When the tracks of a stair-climbing hand truck are folded, a round bar across the truck must be held in its parked place, and let go again by one thumb. The bar is 15.9 mm thick; its centre rests 35.5 mm behind a 1.5 mm aluminium back panel, and it arrives from below and behind on an arc. With the truck carried flat, the bar pulls away from the panel with about 73 N. The catch mounts on the panel's rear face, below the bar's height, and must engage by itself as the bar is lifted in. It sees rain and daily use, at 400 trucks a year.

It has to snap, hold and release without a separate spring or pivot, so I make it a single leaf: 0.76 mm stainless 301 spring strip, 60 mm wide, laser cut and bent. The bends have an inside radius of 3.2 mm, four times the thickness, because hard strip cracks on a tight one.

From its heel on the panel a 45 mm arm rises at 20 degrees over the bar, pressing on it by 0.3 mm so that it doesn't rattle. A 14 mm step, square to the arm, drops behind the bar. The bar meets the step on its flat part, not on a bend, so a pull doesn't cam it open. I estimate that it holds 125 N, to be tested.

Beyond the step a 30 mm lip slopes up: the arriving bar lifts it, and so does a thumb. Square corners of bare 0.76 mm sheet, just where the hand goes, can cut it, so both corners at the lip's end are rounded to 6 mm, and the lip's edges are deburred before the strip is bent. Two M4 holes sit 17 mm below the heel, so that this stretch of the foot flexes too.

The model, in build123d:

```python
"""Stay catch. The release bar lifts its lip, and its step drops behind the bar; a thumb under the lip frees it. The origin is on the back panel, at its heel"""

import math
from build123d import *

SIDES = (-1, 1)  # right (near), left (far)
T_THIN = 1.52
CLEAR = {3: 3.4, 4: 4.5, 5: 5.5, 6: 6.6, 8: 9, 10: 10.4, 16: 16.5, 20: 20.3}
UP_DEEP = 50.8
TUBE_R = 3
SQUARE = 25.4
PANEL_X = UP_DEEP - T_THIN
CROSS_X, CROSS_Z = PANEL_X - SQUARE / 2, (213, 555, 1022)


def polar(centre, r, degrees):
    return centre[0] + r * math.cos(math.radians(degrees)), centre[1] + r * math.sin(math.radians(degrees))


def heading(a, b):
    return math.degrees(math.atan2(b[1] - a[1], b[0] - a[0]))


STAY_PIVOT = (6, 552)
FRONT_LINK = 78
STAY_ANGLE = 184
LINK_HEEL = 16.5  # it meets the cross member while there is still finger room between release bar and panel
RELEASE_D = 15.875
CROSS_CORNER = (CROSS_X - SQUARE / 2 + TUBE_R, CROSS_Z[1] + SQUARE / 2 - TUBE_R)
STAY_FOLD = STAY_ANGLE - heading(STAY_PIVOT, CROSS_CORNER) - math.degrees(math.asin((LINK_HEEL + TUBE_R) / math.dist(STAY_PIVOT, CROSS_CORNER)))
PARK_X, PARK_Z = polar(STAY_PIVOT, FRONT_LINK, STAY_ANGLE - STAY_FOLD)  # folded, the release bar sits here behind a leaf catch
CATCH_T, CATCH_R, CATCH_WIDE, CATCH_PRELOAD = 0.76, 3.2, 60, 0.3
CATCH_FOOT, CATCH_ARM, CATCH_STEP, CATCH_LIP, CATCH_SLOPE = 24, 45, 14, 30, 20  # arm and lip rise to the rear, the step is square to both
CATCH_Z = PARK_Z + (RELEASE_D / 2 - CATCH_PRELOAD + CATCH_T) / math.cos(math.radians(CATCH_SLOPE)) - (PANEL_X - PARK_X) * math.tan(math.radians(CATCH_SLOPE))
CATCH_SCREWS = [(s * 15, CATCH_Z - 17) for s in SIDES]


def bent_section(points, t, radius=None):
    """A strip of sheet bent along these points, which follow its right-hand face."""
    points, radius = [Vector(*p) for p in points], radius or t
    ways = [(b - a).normalized() for a, b in zip(points, points[1:])]
    lefts = [Vector(-w.Y, w.X) for w in (ways[0], *ways, ways[-1])]
    others = [p + (a + b) * (t / (1 + a.dot(b))) for p, a, b in zip(points, lefts, lefts[1:])]
    with BuildSketch() as section:
        with BuildLine():
            Polyline(*points, *reversed(others), close=True)
        make_face()
        for right, left, a, b in zip(points[1:], others[1:], ways, ways[1:]):
            outside, inside = (right, left) if a.cross(b).Z > 0 else (left, right)
            fillet(section.vertices().sort_by_distance(outside)[0], radius + t)
            fillet(section.vertices().sort_by_distance(inside)[0], radius)
    return section.sketch


crown = polar((0, 0), CATCH_ARM, 180 - CATCH_SLOPE)
nose = polar(crown, CATCH_STEP, 270 - CATCH_SLOPE)
tip = polar(nose, CATCH_LIP, 180 - CATCH_SLOPE)
with BuildPart() as catch:
    extrude(Plane.XZ * bent_section([(0, -CATCH_FOOT), (0, 0), crown, nose, tip], CATCH_T, CATCH_R), CATCH_WIDE / 2, both=True)
    fillet(catch.faces().sort_by(Axis.X)[0].edges().sort_by(SortBy.LENGTH)[:2], 6)  # the lip's corners, where the thumb goes; its edges are deburred
    with Locations(*[Plane.YZ * Pos(y, z - CATCH_Z) for y, z in CATCH_SCREWS]):
        Hole(CLEAR[4] / 2, CATCH_T)

result = catch.part
```
